Needed: the top closure of a hand-held ultrasonic head, 1,500 a year. It carries the cable, the start button and a sensor socket, and is the earthing point for the head's metal.

Datum: the body's top end face and its axis. The body is an aluminium tube, 50 mm outside and 45 mm inside, black anodised. Two M3 x 8 countersunk screws come in through its wall, 5 mm below the datum, at 15° and 165°; their countersinks are left bare.

Fittings, with thread and widest diameter: cable gland M16 x 1.5, 8 mm long, 21 mm; button M12 x 1, 15 mm; sensor socket M6 x 0.75, 7.5 mm. An M3 x 6 screw holds the earth lead's ring inside, on a toothed washer.

The head, 0.55 kg, may be left hanging by its cable. It is wiped with ethanol.

The cap is a round plug with threads, turned from 6061 aluminium and then drilled and tapped. Metal lets the earth pass from the lead's screw through the cap, and on by the two side screws to the body. The cap is black anodised like the body, and that film insulates: the three M3 holes must be masked, or tapped after anodising. Under the earth lead's ring the toothed washer bites through the film.

A 5 mm plate covers the tube's end, and a spigot 44.9 mm in diameter enters the bore by 8 mm with 0.1 mm of play. Together they give 13 mm of metal, enough for the gland's whole thread. The spigot also takes the side screws, in M3 holes tapped 7 mm deep.

Three fittings share a 50 mm disc. The gland sits 11 mm off centre, the button and the sensor socket on the opposite half. At least 4 mm stays free between their rims, so each can be turned in, and none overhangs the edge. The earth screw's hole, tapped 7 mm deep from below, lies between button and socket. The top edge is chamfered 0.3 mm for the hand.

The model, in FreeCAD:

```python
"""Cap, top upward. The datum, the body's top end face, is at z = 180."""

import FreeCAD as App
import Part
from FreeCAD import Vector

CONVERTER_D, CONVERTER_L, CAP_T = 50, 185, 5
GLAND_AT, BUTTON_AT, SENSOR_AT = (0, 11), (-12, -8), (15, -3)
CAP_TAPS = [(GLAND_AT, 16, 1.5), (BUTTON_AT, 12, 1), (SENSOR_AT, 6, 0.75)]
EARTH_AT, EARTH_TAP_L = (4, -14), 7  # M3 in the underside of the cap
SLEEVE_TOP = CONVERTER_L - CAP_T
SPIGOT_L = 8
CAP_SPIGOT_D = 44.9
CAP_SCREWS = (15, 165)
CAP_SCREW_Z = 175
CAP_SCREW_TAP_L = 7


def radial(angle, d, z):
    """A place on a round of that diameter; its z points outward."""
    turn = App.Rotation(Vector(0, 0, 1), angle)
    return App.Placement(turn.multVec(Vector(d / 2, 0, z)), turn * App.Rotation(Vector(0, 1, 0), 90))


def turned(*corners):
    """Revolves corners (diameter, z) about z."""
    points = [Vector(d / 2, 0, z) for d, z in corners]
    section = Part.Face(Part.makePolygon(points + points[:1]))
    return section.revolve(Vector(0, 0, 0), Vector(0, 0, 1), 360)


def tapped(d, pitch, depth, z, way, point=0.182):
    """Corners of a blind tapped hole that starts at z, from the drill's point to its mouth."""
    core, end = d - pitch, z + way * (depth + 2.5 * pitch)
    return [(0, end + way * point * core), (core, end), (core, z + way * depth), (d, z + way * depth), (d, z)]


end = SLEEVE_TOP - SPIGOT_L
# the screw holes' cutter stands 1 mm proud of the spigot
screw_hole = turned(*tapped(3, 0.5, CAP_SCREW_TAP_L + 1, 1, -1, 0.3), (0, 1))
earth_hole = turned(*tapped(3, 0.5, EARTH_TAP_L, end, 1), (0, end)).translated(Vector(*EARTH_AT, 0))

cap = turned((0, end), (CAP_SPIGOT_D - 1, end), (CAP_SPIGOT_D, end + 0.5), (CAP_SPIGOT_D, SLEEVE_TOP),
             (CONVERTER_D, SLEEVE_TOP), (CONVERTER_D, CONVERTER_L - 0.3), (CONVERTER_D - 0.6, CONVERTER_L), (0, CONVERTER_L))
for place, d, _ in CAP_TAPS:
    cap = cap.cut(Part.makeCylinder(d / 2, CONVERTER_L - end + 2, Vector(*place, end - 1)))
cap = cap.cut(earth_hole)
for a in CAP_SCREWS:
    cap = cap.cut(screw_hole.transformed(radial(a, CAP_SPIGOT_D, CAP_SCREW_Z).toMatrix()))

result = cap
Part.show(result)
```
